We need 300 left side walls a year for a steel gas cabinet, 285 mm deep. The wall carries the door's hinges and lets in the site's services. Heights are from its middle, widths from its outer face.

- Roof and floor flanges meet it 339 mm up and down.
- Door frame: 16 mm wide. Two hinges have 10 mm wide feet centred 11 mm in; their M4 screws sit at +232.5, +224.5, −257.5 and −265.5 mm. The 8 kg door pulls the upper hinge with 43 N.
- Rear cover: its edge lies 27 mm in, its M5 screws 36 mm in at ±90 and ±270 mm.
- Two hanging brackets reach 25 mm in, with M5 screws 16 mm in at ±282 and ±308 mm.
- M16 entries, 256 mm behind the front: cables at +305 and +265 mm, air at −155 mm, vent at −310 mm.

A partition at +219 mm keeps gas below and electrics above. Indoors, 5 to 40 °C.

One folded sheet can serve as side, door frame and rear seat, so the wall is a channel of 3 mm DC01 steel, 678 mm high. It is laser cut, folded, and powder coated with the welded shell.

The front flange is 16 mm wide. The bend's outer radius takes 5 mm of it, and the 11 mm flat that remains seats the 10 mm hinge feet. The edges of the 4.5 mm hinge holes lie only 3.75 mm from the bend. Folding would pull them out of shape, so they are drilled afterwards.

The rear return is 45 mm wide because it carries two rows of screws side by side: the brackets' at 16 mm and the cover's at 36 mm. The brackets can then stay on while the cover comes off. All eight holes are 6.4 mm, for M5 clinch nuts.

Four 16.2 mm holes take the M16 entries. Both cable holes lie above the partition, so no site cable passes through the gas space.

The model, in OpenSCAD:

```openscad
// Left wall.

$fn = 96;

WIDTH = 560;
DEPTH = 285;
HEIGHT = 710;
SHEET = 3;
BEND_R = 2;
FOOT_H = 30;
MIDDLE = FOOT_H + HEIGHT / 2;
FRAME = 16;  // front flange round the door
WALL_RETURN = 45;
WALL_H = HEIGHT - 2 * FRAME;
COVER_SCREW_X = 244;
COVER_SIDE_ZS = [-270, -90, 90, 270];
TAB_ZS = [-295, 295];
TAB_SCREW_IN = 16;
TAB_SCREW_ZS = [-13, 13];
ENTRY_Y = 256;  // supply entries in the left wall
GLAND_ZS = [690, 650];
AIR_ENTRY_Z = 230;
CLINCH_HOLE_M5 = 6.4;
HINGE_X = -269;
HINGE_ZS = [MIDDLE - 245, MIDDLE + 245];
HINGE_SCREW_ZS = [-20.5, -12.5];
VENT_Z = 75;
CLEAR_M4 = 4.5;
eps = 0.01;

module front(x, y, z) {
    translate([x, y, z]) rotate([90, 0, 0]) children();
}

module rear(x, y, z) {
    translate([x, y, z]) rotate([-90, 0, 0]) children();
}

module left(x, y, z) {
    translate([x, y, z]) rotate([0, -90, 0]) children();
}

// Hole through the sheet, down from its outer face.
module hole(r) {
    translate([0, 0, -SHEET - eps]) cylinder(h = SHEET + 2 * eps, r = r);
}

// Wall outline, set in from the outer faces, with its two bends rounded.
module outline(inset, r, end) {
    hull() {
        for (y = [inset + r, DEPTH - inset - r])
            translate([inset + r, y]) circle(r = r);
        translate([end - 1, inset]) square([1, DEPTH - 2 * inset]);
    }
}

// Section of the sheet with square bends.
module folded() {
    difference() {
        outline(0, BEND_R + SHEET, WALL_RETURN);
        outline(SHEET, BEND_R, WALL_RETURN + eps);
        translate([FRAME, -eps]) square([WALL_RETURN, SHEET + 2 * eps]);
    }
}

// A side wall with its outer face on x = 0.
module wall() {
    difference() {
        linear_extrude(height = WALL_H, center = true) folded();
        for (z = COVER_SIDE_ZS)
            rear(WIDTH / 2 - COVER_SCREW_X, DEPTH, z) hole(CLINCH_HOLE_M5 / 2);
        for (z = TAB_ZS, v = TAB_SCREW_ZS)
            rear(TAB_SCREW_IN, DEPTH, z + v) hole(CLINCH_HOLE_M5 / 2);
    }
}

difference() {
    wall();
    for (z = HINGE_ZS, v = HINGE_SCREW_ZS)
        front(WIDTH / 2 + HINGE_X, 0, z + v - MIDDLE) hole(CLEAR_M4 / 2);
    for (z = concat(GLAND_ZS, [AIR_ENTRY_Z, VENT_Z]))
        left(0, ENTRY_Y, z - MIDDLE) hole(8.1);  // M16 entries
}
```
